Please design the fixing point for one end of the service hatch under an animatronic crocodile's belly. The hatch hangs on a 30 mm wide, 3 mm thick steel strap, held at each end by one M6 × 12 screw from below, with a 1.6 mm washer.

Datum: the screw's axis, at the strap's upper face. Your part sits on that face and takes the screw's thread. It is carried by a hoop of 6 mm steel rod that crosses at right angles to the strap. The rod's centre is 40 mm from the screw's axis and 2 mm above the datum.

The hatch weighs about 1.3 kg, shared by two of these. Allow for a 100 N tug when somebody takes it down. Volume is 40 a year.

A flat tongue from the hoop to the screw is enough, laser cut from 8 mm S355, tapped M6 and welded to the rod.

Thickness comes from the screw. After washer and strap, 12 − 1.6 − 3 = 7.4 mm of thread is left. An 8 mm plate uses all of it, and the screw's end stays inside.

The tongue reaches 37 mm from the hole, which brings its square end to the side of the rod. That end is 30 mm wide, like the strap, for the longest weld the strap's width allows. The other end narrows to a 12 mm radius round the hole.

A 100 N tug bends the root with 3.7 N m. On a 30 × 8 section that is about 12 MPa.

CAD program (build123d, mm):

```python
"""Hatch lug."""

import math
from build123d import *

Z = Vector(0, 0, 1)
SIDES = (1, -1)
NECK_Z, TAIL_Z = 690, 735  # heights of the body's middle line
TUBE_40 = (40, 2)
BEAM = TUBE_40[0]
ROD = 6
FORE_Y = 1820
HIND_Y = 2935
HIP_RISE = (TAIL_Z - NECK_Z) / 460
HOOPS = {"Head hoop": (1165, 706, 256), "Neck hoop": (1425, NECK_Z, 250), "Shoulder hoop": (FORE_Y - BEAM / 2 - ROD / 2, NECK_Z, 280),
         "Waist hoop": (2030, NECK_Z, 308), "Hip hoop": (HIND_Y + BEAM / 2 + ROD / 2, NECK_Z + 188 * HIP_RISE, 278), "Rump hoop": (3095, NECK_Z + 325 * HIP_RISE, 256),
         **{f"Tail hoop {k}": (y, TAIL_Z, r) for k, y, r in zip("ABC", (3530, 3710, 3910), (192, 165, 135))},
         **{f"Tip hoop {k}": (y, TAIL_Z, r) for k, y, r in zip("ABC", (4240, 4385, 4530), (86, 67, 48))}}
HATCH_YS = (2044, 2756)
STRAP_WIDE = 30
HATCH_SCREW = 26
HATCH_LUG_T = 8


def outline(circles, corners=()):
    """The taut outline round circles (x, y, radius) and corners, of true arcs and straights."""
    discs = [*circles, *((x, y, 0) for x, y in corners)]
    reach = lambda disc, a: disc[0] * math.cos(a) + disc[1] * math.sin(a) + disc[2]
    tangents = []
    for p in discs:
        for q in discs:
            apart = math.dist(p[:2], q[:2])
            if apart > abs(p[2] - q[2]):
                a = math.atan2(q[1] - p[1], q[0] - p[0]) - math.acos((p[2] - q[2]) / apart)
                if all(reach(other, a) < reach(p, a) + 1e-6 for other in discs):
                    tangents.append((a % math.tau, p, q))
    tangents.sort()
    on = lambda disc, a: Vector(disc[0] + disc[2] * math.cos(a), disc[1] + disc[2] * math.sin(a))
    edges = []
    for (a, p, q), (b, _, _) in zip(tangents, tangents[1:] + tangents[:1]):
        edges.append(Edge.make_line(on(p, a), on(q, a)))
        if q[2]:
            edges.append(Edge.make_three_point_arc(on(q, a), on(q, a + (b - a) % math.tau / 2), on(q, b)))
    return Face(Wire(edges))


def plate(shape, thick, holes=()):
    """A flat piece with round holes (x, y, diameter); tapped holes are drawn at the thread's size."""
    with BuildPart() as piece:
        extrude(shape, amount=thick, dir=Z)
        for x, y, d in holes:
            with Locations((x, y)):
                Hole(d / 2)
    return piece.part


reach = HATCH_YS[0] + HATCH_SCREW - HOOPS["Waist hoop"][0] - ROD / 2

result = plate(outline([(0, 0, STRAP_WIDE / 2 - 3)], [(reach, side * STRAP_WIDE / 2) for side in SIDES]), HATCH_LUG_T, [(0, 0, 6)])
```
